In three joints of a robot, flat servo leads enter a hollow aluminium shaft through a window in its side. The shaft turns up to 220°, and the leads wind round it in a loose coil. Something must keep them off the window's edge and hold them there, so that the coil never pulls on the plugs.

- Shaft: 24.7 mm outside, 20.5 mm bore.
- Window: a round-ended slot, 20 along the shaft and 10 across, its middle 28 mm from the servo horn's face.
- Up to two leads, 1.6 mm thick. They leave to the left or to the right, depending on the joint; one part must serve both.
- Fixed or separate pieces end at 14.5 mm and begin again at 39 mm from the horn's face. Nothing may reach beyond 28 mm from the shaft's axis.
- 300 a year, indoors.

The shape joins a half-round saddle, a slot-shaped liner and two rounded lips, so I print it from PA12 powder. No mould has to open round it.

The liner is 19.6 x 9.6 mm and sits in the window with 0.2 mm a side. The window's edge therefore takes the pull of the leads, and the adhesive under the saddle only keeps the bush on. The saddle is 2 mm thick and 21 mm long, which stays inside the free length of shaft.

The leads bend over a lip of 4 mm radius, two and a half times their thickness, instead of over a metal edge. There is a lip on each side, so the same bush serves both winding directions. A slot 3.5 x 2 mm runs under each lip, below 1.2 mm of plastic. A 2.5 mm cable tie goes through it and holds the leads down. The lips reach about 21 mm from the axis, which leaves room for the tie.

The part in build123d (millimetres):

```python
"""Lead bush. Lines the shaft's window, which takes its load, and is bonded on by its saddle. The leads leave over a lip whose radius they can bear, and are tied down on it."""

from build123d import *

PRINT_FIT = 0.2
SHAFT_D = 25
PILLOW_AT = 39
SHAFT_BORE = 20.5
SHAFT_WINDOW = (28, 20, 10)  # middle, length, width
SADDLE_T, LIP_R, LIP_TOP, LIP_L = 2, 4, 16.5, 12  # the bush in that window sits on the shaft with a saddle; the leads are tied over one of its round lips
TIE_AT, TIE_W, TIE_T, TIE_UNDER = 10, 2.5, 1, 1.2  # cable tie, from the window's middle, and the plastic that it passes under
UP = (Align.CENTER, Align.CENTER, Align.MIN)
CUT = Mode.SUBTRACT
SHAFT_FREE_D = SHAFT_D - 0.3

(middle, long, wide), inner = SHAFT_WINDOW, SHAFT_FREE_D / 2 + 0.1
mouth = wide / 2 - PRINT_FIT - 1
with BuildPart() as bush:
    with BuildSketch(Plane.XY.offset(middle)):
        Circle(inner + SADDLE_T)
        split(bisect_by=Plane.XZ)
    extrude(amount=long / 2 + 0.5, both=True)
    with BuildSketch(Plane.XY.offset(middle)):
        with Locations(*[(s * (mouth + LIP_R + 2), LIP_R + 2 - LIP_TOP) for s in (-1, 1)]):
            RectangleRounded(2 * LIP_R + 4, 2 * LIP_R + 4, LIP_R)
    extrude(amount=LIP_L / 2, both=True)
    Cylinder(inner, PILLOW_AT, align=UP, mode=CUT)
    with BuildSketch(Plane.XZ.offset(SHAFT_BORE / 2 - 1)):
        with Locations((0, middle)):
            SlotOverall(long - 2 * PRINT_FIT, wide - 2 * PRINT_FIT, rotation=90)
    extrude(amount=inner - SHAFT_BORE / 2 + 1.2)
    with BuildSketch(Plane.XZ):
        with Locations((0, middle)):
            SlotOverall(long - wide + 2 * mouth, 2 * mouth + 0.1, rotation=90)
    extrude(amount=LIP_TOP, mode=CUT)
    with Locations(*[(s * TIE_AT, TIE_UNDER - LIP_TOP, middle) for s in (-1, 1)]):
        Box(TIE_W + 1, TIE_T + 1, LIP_L, align=(Align.CENTER, Align.MIN, Align.CENTER), mode=CUT)

result = bush.part
```
